Keyed to a robot's 20 mm drive shaft, this disc passes 29 N m to three sliding pins, which a hand grip pulls out to free the wheel. Measure outward from the sleeve's end that it is clamped against. The shaft ends at 16.5, with a 6 mm square key 16 long. An M8 bolt clamps the disc by a washer 25 across and 5 thick. The pins lie on a 28 radius, with 11.8 heads from -6.5 to 7.5 and 9.8 shanks beyond; they must stop after moving out 8. The grip's flat face, with a recess 18 across and 2.3 deep in its middle for the bolt's head, rests on the disc at 25.5, and its bore is 76.8, narrowing to 70.8 beyond 22.5. A sprung 4.5 mm ball in it, pressing with up to 30 N, must hold at 11.5 and at 19.5. Snow and grit; four a year.

The torque enters by the key: 29 N m at 10 mm is 2.9 kN, over 16 by 2.5 mm of key side, so 72 MPa. 6061-T6 carries that, and a seat 17 long covers the whole key. The disc is turned, its keyway is broached, and the pin holes are drilled.

Each pin hole is 12 wide to a depth of 15.5 and 10 from there on. The step catches the pin's head after exactly 8 mm, and the narrow part guides the shank.

Outside, the disc is 76 in diameter with a 70 nose, 0.4 inside the grip all round. Two round grooves, 0.9 deep, give the ball its two places. The ball runs on bare aluminium, so the grooves' wear is to be watched. A 27 mm well in the outer face takes the washer and most of the bolt's head; the last 1.8 mm stands in the grip's recess.

The part in FreeCAD (millimetres):

```python
"""Clutch disc. Keyed on the shaft. It guides the pins and stops their heads; its two grooves hold the drum in and out"""

import math
import FreeCAD as App
import Part
from FreeCAD import Vector

Z = Vector(0, 0, 1)
HUB_Y = 188.5
HUB_L = 49.5
DRUM_Y = 264
DOGS, DOG_R = 3, 28
CLUTCH_Y, CLUTCH_D, CLUTCH_NOSE_D, CLUTCH_NOSE_L, CLUTCH_SEAT_L, CLUTCH_WELL_D, CLUTCH_TRAVEL = 238.5, 76, 70, 3, 17, 27, 8
DOG_D = 12
DOG_HEAD_L = 14
DOG_SHANK_D = 10
DOG_BITE = 6
DETENT_Y, DETENT_D, DETENT_DEPTH, DRUM_GAP = 250, 5, 0.9, 0.4
SHAFT_D = 20
LEAD_IN = 0.5
KEY_W = 6
KEY_TOP = 12.8


def ring(radius, count, first=0):
    """Points evenly spaced on a circle."""
    return [(radius * math.cos(a), radius * math.sin(a)) for a in (math.radians(first + k * 360 / count) for k in range(count))]


def block(x0, x1, y0, y1, z0, z1):
    """A box between its faces."""
    return Part.makeBox(x1 - x0, y1 - y0, z1 - z0, Vector(x0, y0, z0))


def holes(shape, d, starts, way, depth):
    """Holes from each start along a way."""
    for start in starts:
        shape = shape.cut(Part.makeCylinder(d / 2, depth, start, way))
    return shape


def half_section(points):
    """The half section of a turned piece, from (diameter, z) points."""
    corners = [Vector(d / 2, 0, z) for d, z in points]
    return Part.Face(Part.makePolygon(corners + corners[:1]))


def on_xy(points, z=0):
    """Points of a plan at a height."""
    return [Vector(x, y, z) for x, y in points]


DOG_PLACES = ring(DOG_R, DOGS)
DOG_Y = HUB_Y + HUB_L - DOG_BITE
CLUTCH_L, DOG_WELL_L = DRUM_Y - CLUTCH_Y, DOG_Y + DOG_HEAD_L + CLUTCH_TRAVEL - CLUTCH_Y
DETENTS = [DETENT_Y - CLUTCH_Y + travel for travel in (0, CLUTCH_TRAVEL)]


def clutch_section():
    nose = CLUTCH_L - CLUTCH_NOSE_L - DRUM_GAP
    return [(SHAFT_D + 1, 0), (CLUTCH_D - 1, 0), (CLUTCH_D, LEAD_IN), (CLUTCH_D, nose - LEAD_IN), (CLUTCH_D - 1, nose), (CLUTCH_NOSE_D, nose), (CLUTCH_NOSE_D, CLUTCH_L - LEAD_IN),
            (CLUTCH_NOSE_D - 1, CLUTCH_L), (CLUTCH_WELL_D, CLUTCH_L), (CLUTCH_WELL_D, CLUTCH_SEAT_L), (SHAFT_D, CLUTCH_SEAT_L), (SHAFT_D, LEAD_IN)]


disc = half_section(clutch_section()).revolve(Vector(0, 0, 0), Z, 360)
for z in DETENTS:
    disc = disc.cut(Part.makeTorus(CLUTCH_D / 2 - DETENT_DEPTH + DETENT_D / 2, DETENT_D / 2, Vector(0, 0, z)))
disc = disc.cut(block(0, KEY_TOP, -KEY_W / 2, KEY_W / 2, 0, CLUTCH_SEAT_L))
disc = holes(disc, DOG_SHANK_D, on_xy(DOG_PLACES), Z, CLUTCH_L)
disc = holes(disc, DOG_D, on_xy(DOG_PLACES), Z, DOG_WELL_L)

result = disc.removeSplitter()
Part.show(result)
```
